Closes the back of a servo motor, holds the rear bearing and houses the encoder. Datum: joint with the housing, and the shaft axis; plus is rearward, x points to the connectors, y up; seen from the rear, angles run clockwise from x.

- Housing: bore 75 H7, M4 threads at ±22.5, ±35. A key must pass this part's corners to the four M6 flange bolts, on a 95 circle at 45°.
- Bearing 32 x 9, from -6.5 to +2.5, floating, 120 N radial; a 90 N wave spring, 2 high, behind it.
- Winding plug header, 6 x 14.6, at radius 25 and 45°, and a 5 mm sensor tube at radius 26 and 15°, both reaching +6.9.
- Encoder 36.5 across, from +11.5 to +41.5. Its spring arm needs four M3 threads at x ±5.5, y ±25, faces at +17.5.
- Two connector feet, 25.7 square, on a face at x = 42, centres y ±17, +17.5; four M3 each on a 19.8 square; leads pass inside an 18 mm circle.
- Cover: joint at +33, spigot 62.94 x 5, four M3 on a 74 circle at 45°.
- An earth point; IP65; opened for service.
- 12,000 a year.

Rooms on both sides and a connector face on a third suit a die casting with one side core. It is A380, turned from both ends, with the connector face milled.

A 4.5 mm plate carries the screws, and a 70 mm barrel surrounds the encoder. A 3 mm web between the two rooms holds the bearing hub. The bearing seat runs on 2 mm behind the bearing, for the spring, and has an O-ring groove against creep.

The web's window and round hole let the header and sensor tube through, and allow only one way of fitting.

Two 17.6 mm cored ways lead to the connectors, with a pocket between them to thin the metal. The cover's threads stop at 9.3 mm and their drills at 10.8, which leaves 1.1 mm to those ways.

Four posts carry the spring arm, and a boss takes the M4 earth screw. The spigot has an O-ring groove, and a notch at each joint takes a lever.

The part in CadQuery (millimetres):

```python
"""Rear shield.

Here z = 0 is the motor's flange face and plus is forward: the joint with the housing lies at z = -138.5, and the brief's +10 at z = -148.5.
"""

import cadquery as cq
from math import atan2, copysign, cos, degrees, hypot, radians, sin, sqrt, tan

FLANGE = 82
BOLT_CIRCLE = 95
HOUSING_END = -138.5
PLATE_END = -143
SHIELD_END = -171.5
CROWN_R = 150
SCOOP_R, SCOOP_FLARE = 7, 2                     # room for the bolt heads; its walls open by this angle
LOBE_R = 2
DRAFT, CORE_DRAFT = 1.5, 2.5                    # die casting, outside and inside
LEAD_IN = 0.5
LEAD_ANGLE = 45
LEAD_R = 25
HEADER_W = 14.6
HEADER_T = 6
WELL_TURN = 30
WELL_R = 26
REAR_D = 32
REAR_W = 9
REAR_AT = -132
REAR_BACK = REAR_AT - REAR_W
WAVE_FITTED = 2
BARREL_D, BARREL_DRAFT = 70, 1
SHIELD_SCREW_X, SHIELD_SCREW_Y = 22.5, 35
COVER_CIRCLE, EAR_D, BLEND_R = 74, 7.6, 2
PAD_X, PAD_W, PAD_PITCH, PAD_Z, PAD_END, PAD_CORNER = 42, 26, 34, -156, -169.5, 4.5
PAD_HOLE, PAD_HOLE_L, PAD_SCREWS, PAD_STOCK, PAD_POCKET = 17.6, 27, 19.8, 0.5, 8.5
PLATE_CORE_AT, PLATE_CORE_D, PLATE_CORE_L = (34.7, 21.5), 4, 7   # cored where the plate meets the pad
PILOT_D, PILOT_L, PILOT_BORE, PILOT_PLAY = 75, 5.5, 68.5, 0.02
REAR_HUB_D, REAR_HUB_END, SHAFT_WAY_D = 39.5, -131.5, 22
WEB_FRONT, WEB_REAR = -142, -145
SEAT_FLOOR = REAR_BACK - WAVE_FITTED
ROOM_D, COVER_SEAT_D, COVER_SEAT_L = 62.4, 63, 5.5
WINDOW_PLAY, WELL_WAY_D = 0.8, 6                # the header's and the well's ways through the web
POST_X, POST_Y, POST_D, POST_END, POST_TAP = 5.5, 25, 6.4, -156, (7, 8.6)    # for the torque arm
PRY_W, PRY_H, PRY_IN = 6, 1.5, 2                # a notch for a lever under each joint
EARTH_R, EARTH_ANGLE, EARTH_D, EARTH_END = 25.3, 160, 9, -149     # left bare of paint
GROOVE_H = 1.15
GROOVE_W = 2.1
REAR_CREEP_AT = REAR_AT - REAR_W / 2
REAR_CREEP_D = REAR_D + 2 * GROOVE_H + 0.2
CAST_R = 1
M4 = (4, 8, 3.1)
CLEARANCE = {3: 3.4, 4: 4.5}
TAP_DRILL = {3: 2.5, 4: 3.3}
COVER_TAP = (9.3, 10.8)
FOOT_TAP = (7, 8.6)


def polar(r, angle):
    return r * cos(radians(angle)), r * sin(radians(angle))


def slope(angle):
    return tan(radians(angle))


CORNERS = (45, 135, 225, 315)
SHIELD_SCREWS = [(i * SHIELD_SCREW_X, j * SHIELD_SCREW_Y) for i, j in ((1, 1), (-1, 1), (-1, -1), (1, -1))]
COVER_SCREWS = [polar(COVER_CIRCLE / 2, a) for a in CORNERS]
POSTS = [(i * POST_X, j * POST_Y) for i, j in ((1, 1), (-1, 1), (-1, -1), (1, -1))]
EARTH = polar(EARTH_R, EARTH_ANGLE)
PADS = [PAD_PITCH / 2, -PAD_PITCH / 2]
FOOT_SCREWS = [(i * PAD_SCREWS / 2, j * PAD_SCREWS / 2) for i, j in ((1, 1), (-1, 1), (-1, -1), (1, -1))]
PAD_FACE = cq.Plane((PAD_X, 0, 0), (0, 1, 0), (1, 0, 0))


def turned(*points, round_at=(), radius=CAST_R):
    """A round piece from half of its section, from (radius, z) corners; the corners numbered in round_at are rounded."""
    section = cq.Sketch().face(cq.Wire.makePolygon([cq.Vector(r, z) for r, z in points], close=True))
    for k in round_at:
        section = section.reset().vertices(cq.selectors.NearestToPointSelector((*points[k], 0))).fillet(radius)
    return cq.Workplane("XZ").placeSketch(section.reset()).revolve(360, (0, 0, 0), (0, 1, 0))


def tapped_hole(d, thread, drilled):
    """A blind tapped hole with its countersink and the drill's point, going down from z = 0."""
    r, core = d / 2, TAP_DRILL[d] / 2
    return turned((0, 0), (r + 0.2, 0), (r, -0.2), (r, -thread), (core, -thread), (core, -drilled), (0, -drilled - core / slope(70)))


def placed(point, angle, side=1):
    """A point given beside the x axis, on either side of it, turned with the axis to the angle."""
    return polar(hypot(point.x, point.y), angle + side * degrees(atan2(point.y, point.x)))


def body_outline(inset=0):
    """Four crowned faces, and a scoop at each corner that lets a key reach the flange bolt."""
    edge = LOBE_R / 2
    crown = cq.Vector(*polar(FLANGE / 2 - CROWN_R, 45))
    across = cq.Vector(*polar(1, 135 + SCOOP_FLARE))
    along = cq.Vector(*polar(1, 45 + SCOOP_FLARE))
    scoop = cq.Vector(BOLT_CIRCLE / 2, 0)
    # The centre of the rounded edge, between the scoop's wall and the crowned face
    gap = scoop + across * (SCOOP_R + edge) - crown
    reach = sqrt(gap.dot(along) ** 2 - gap.dot(gap) + (CROWN_R - edge) ** 2) - gap.dot(along)
    corner = crown + gap + along * reach
    outward = (corner - crown).normalized()

    touch = scoop + across * (SCOOP_R + inset)
    wall = touch + along * reach
    bend = corner + (outward - across).normalized() * (edge - inset)
    face = crown + outward * (CROWN_R - inset)
    outline = cq.Workplane("XY").moveTo(*placed(face, CORNERS[0], -1))
    for a in CORNERS:
        outline = (
            outline.threePointArc(placed(bend, a, -1), placed(wall, a, -1))
            .lineTo(*placed(touch, a, -1))
            .threePointArc(polar(BOLT_CIRCLE / 2 - SCOOP_R - inset, a), placed(touch, a))
            .lineTo(*placed(wall, a))
            .threePointArc(placed(bend, a), placed(face, a))
            .threePointArc(polar(FLANGE / 2 - inset, a + 45), placed(face, a + 90, -1))
        )
    return outline.close().val()


def eared_outline(inset=0):
    """The barrel with the four ribs of the cover screws."""
    r, ear = BARREL_D / 2 - inset, EAR_D / 2 - inset
    y = EAR_D / 2 + BLEND_R
    blend = cq.Vector(sqrt((BARREL_D / 2 + BLEND_R) ** 2 - y ** 2), y)
    inward = blend.normalized() * -1

    foot = inward * -r
    bend = blend + (inward + cq.Vector(0, -1)).normalized() * (BLEND_R + inset)
    root = cq.Vector(blend.x, ear)
    tip = cq.Vector(COVER_CIRCLE / 2, ear)
    outline = cq.Workplane("XY").moveTo(*placed(foot, CORNERS[0], -1))
    for a in CORNERS:
        outline = (
            outline.threePointArc(placed(bend, a, -1), placed(root, a, -1))
            .lineTo(*placed(tip, a, -1))
            .threePointArc(polar(COVER_CIRCLE / 2 + ear, a), placed(tip, a))
            .lineTo(*placed(root, a))
            .threePointArc(placed(bend, a), placed(foot, a))
            .threePointArc(polar(r, a + 45), placed(foot, a + 90, -1))
        )
    return outline.close().val()


def rounded_rectangle(width, height, r, at, angle=0):
    plane = cq.Plane((*at, 0), (*polar(1, angle), 0), (0, 0, 1))
    return lambda inset: cq.Workplane(plane).rect(width - 2 * r, height - 2 * r).offset2D(r - inset).val()


def slot(centres, d, at, angle):
    return lambda inset: cq.Workplane("XY").center(*at).slot2D(centres + d - 2 * inset, d - 2 * inset, angle).val()


def round_way(d, at):
    return lambda inset: cq.Workplane("XY").center(*at).circle(d / 2 - inset).val()


def drafted(outline, start, end, angle):
    """A prism from z = start to end that narrows by the angle on the way."""
    first = outline(0).moved(cq.Location(cq.Vector(0, 0, start)))
    last = outline(abs(end - start) * slope(angle)).moved(cq.Location(cq.Vector(0, 0, end)))
    return cq.Workplane(obj=cq.Solid.makeLoft([first, last], True))


def about_axis(contour):
    """The room inside a bore's contour, or the solid inside a spigot's or a hub's."""
    return turned((0, contour[0][1]), *contour, (0, contour[-1][1]))


def ring_groove(d, at):
    """An O-ring's groove in a bore."""
    return about_axis([(d / 2, at + GROOVE_W / 2), (d / 2, at - GROOVE_W / 2)])


def pilot_section(d, root, length):
    """The outside of a spigot that stands on z = root, with its O-ring groove and lead-in, from root to tip."""
    r, mid, tip = d / 2, root + length / 2, root + length
    return [(r, root), (r, mid - GROOVE_W / 2), (r - GROOVE_H, mid - GROOVE_W / 2), (r - GROOVE_H, mid + GROOVE_W / 2), (r, mid + GROOVE_W / 2), (r, tip - LEAD_IN), (r - LEAD_IN, tip)]


REAR_BORES = [
    (REAR_D / 2 + LEAD_IN, REAR_HUB_END), (REAR_D / 2, REAR_HUB_END - LEAD_IN), (REAR_D / 2, SEAT_FLOOR), (SHAFT_WAY_D / 2, SEAT_FLOOR), (SHAFT_WAY_D / 2, WEB_REAR)]
COVER_SEAT = [
    (COVER_SEAT_D / 2 + LEAD_IN, SHIELD_END), (COVER_SEAT_D / 2, SHIELD_END + 1), (COVER_SEAT_D / 2, SHIELD_END + COVER_SEAT_L), (COVER_SEAT_D / 2 - 1.5, SHIELD_END + COVER_SEAT_L + 1.5)]


def plate_cores():
    """Blind cored holes that go down from the plate's face."""
    r = PLATE_CORE_D / 2
    pin = turned((0, 0), (r, 0), (r - PLATE_CORE_L * slope(CORE_DRAFT), -PLATE_CORE_L), (0, -PLATE_CORE_L), round_at=(2,))
    x, y = PLATE_CORE_AT
    return pin.translate((x, y, HOUSING_END)).union(pin.translate((x, -y, HOUSING_END)))


def encoder_room():
    floor_r = ROOM_D / 2 - (WEB_REAR - SHIELD_END) * slope(2)
    room = turned((0, SHIELD_END), (ROOM_D / 2, SHIELD_END), (floor_r, WEB_REAR), (0, WEB_REAR), round_at=(2,))
    return room.rotate((0, 0, 0), (0, 0, 1), 180)


def socket_ways():
    """The two cored holes that lead from the encoder's room to the sockets, and a pocket that thins the wall between them."""
    pocket = drafted(rounded_rectangle(PAD_PITCH - PAD_W, PAD_W - 3, 2.5, (0, PAD_Z)), PAD_STOCK, PAD_STOCK - PAD_POCKET, CORE_DRAFT + 1)
    ways = cq.Workplane(obj=pocket.val().moved(PAD_FACE.location))
    way = cq.Solid.makeCone(PAD_HOLE / 2, PAD_HOLE / 2 - PAD_HOLE_L * slope(CORE_DRAFT), PAD_HOLE_L)
    for y in PADS:
        place = cq.Plane((PAD_X + PAD_STOCK, y, PAD_Z), (0, 0, 1), (-1, 0, 0))
        ways = ways.union(cq.Workplane(obj=way.moved(place.location)))
    return ways


def shield_shell():
    """The shield's plate, barrel, hub and cored rooms, before any cut."""
    shell = drafted(body_outline, PLATE_END, HOUSING_END, DRAFT)
    shell = shell.union(drafted(eared_outline, SHIELD_END, PLATE_END, -BARREL_DRAFT))
    foot = BARREL_D / 2 + (PLATE_END - SHIELD_END) * slope(BARREL_DRAFT)    # the blend from barrel to plate
    shell = shell.union(turned((BARREL_D / 2, SHIELD_END), (foot, PLATE_END), (foot + 2, PLATE_END), (foot + 2, PLATE_END + 1), (0, PLATE_END + 1), (0, SHIELD_END), round_at=(1,)))
    # The block under the sockets
    side, lean = (PAD_PITCH + PAD_W) / 2 + 0.2, (PLATE_END - PAD_END) * slope(BARREL_DRAFT)
    block_x = COVER_SCREWS[0][0] - 1
    block = (
        cq.Workplane("YZ", origin=(block_x, 0, 0))
        .polyline([(-side - lean, PLATE_END), (-side, PAD_END), (side, PAD_END), (side + lean, PLATE_END)])
        .close()
        .extrude(PAD_X - block_x)
        .edges("|X and <Z")
        .fillet(PAD_CORNER)
    )
    shell = shell.union(block)
    shell = shell.union(about_axis(pilot_section(PILOT_D - PILOT_PLAY, HOUSING_END, PILOT_L)))
    # Toward the winding: a ring-shaped room round the bearing hub
    lean = (REAR_HUB_END - WEB_FRONT) * slope(CORE_DRAFT + 1)
    shell = shell.union(about_axis([(REAR_HUB_D / 2 + lean, REAR_HUB_END), (REAR_HUB_D / 2 + lean, WEB_FRONT)]))
    shell = shell.cut(turned((REAR_HUB_D / 2, REAR_HUB_END), (REAR_HUB_D / 2 + lean, WEB_FRONT), (PILOT_BORE / 2 - lean, WEB_FRONT), (PILOT_BORE / 2, REAR_HUB_END),
                             round_at=(1, 2), radius=1.5))
    # The encoder's room, with the posts of the torque arm and the earth boss
    shell = shell.cut(encoder_room())
    bosses = [((x, copysign(POST_Y + 2, y)), 90, POST_D, POST_END) for x, y in POSTS] + [(polar(EARTH_R + 2, EARTH_ANGLE), EARTH_ANGLE, EARTH_D, EARTH_END)]
    for place, angle, d, end in bosses:
        shell = shell.union(drafted(slot(4, d, place, angle), end, WEB_REAR + 1, -CORE_DRAFT))
    # The winding's header and the sensor's well stand through the web, so the shield goes on one way only
    windows = (
        rounded_rectangle(HEADER_T + 2 * WINDOW_PLAY, HEADER_W + 2 * WINDOW_PLAY, 2, polar(LEAD_R, LEAD_ANGLE), LEAD_ANGLE),
        round_way(WELL_WAY_D, polar(WELL_R, LEAD_ANGLE - WELL_TURN)),
    )
    for window in windows:
        shell = shell.cut(drafted(window, WEB_REAR - CAST_R, WEB_FRONT + CAST_R, -CORE_DRAFT))
    for face, edge, way in ((HOUSING_END, FLANGE / 2, -1), (SHIELD_END, BARREL_D / 2, 1)):
        notch = rounded_rectangle(PRY_W, 2 * PRY_IN, CAST_R, (0, -edge))
        shell = shell.cut(drafted(notch, face, face + way * PRY_H, 2 * CORE_DRAFT))
    return shell.cut(socket_ways()).cut(plate_cores())


shield = (
    shield_shell()
    .cut(about_axis(REAR_BORES))
    .cut(ring_groove(REAR_CREEP_D, REAR_CREEP_AT))
    .cut(about_axis(COVER_SEAT))
    .cut(cq.Workplane("XY", origin=(0, 0, PLATE_END)).pushPoints(SHIELD_SCREWS).circle(CLEARANCE[4] / 2).extrude(HOUSING_END - PLATE_END))
    .cut(cq.Workplane("XY", origin=(*EARTH, EARTH_END)).circle(M4[0] / 2).extrude(WEB_FRONT - EARTH_END))
)

post_hole = tapped_hole(3, *POST_TAP).rotate((0, 0, 0), (1, 0, 0), 180)
for x, y in POSTS:
    shield = shield.cut(post_hole.translate((x, y, POST_END)))

cover_hole = tapped_hole(3, *COVER_TAP).rotate((0, 0, 0), (1, 0, 0), 180)
for x, y in COVER_SCREWS:
    shield = shield.cut(cover_hole.translate((x, y, SHIELD_END)))

foot_hole = tapped_hole(3, *FOOT_TAP).rotate((0, 0, 0), (0, 1, 0), 90)
for pad in PADS:
    for y, z in FOOT_SCREWS:
        shield = shield.cut(foot_hole.translate((PAD_X, pad + y, PAD_Z + z)))

result = shield
```
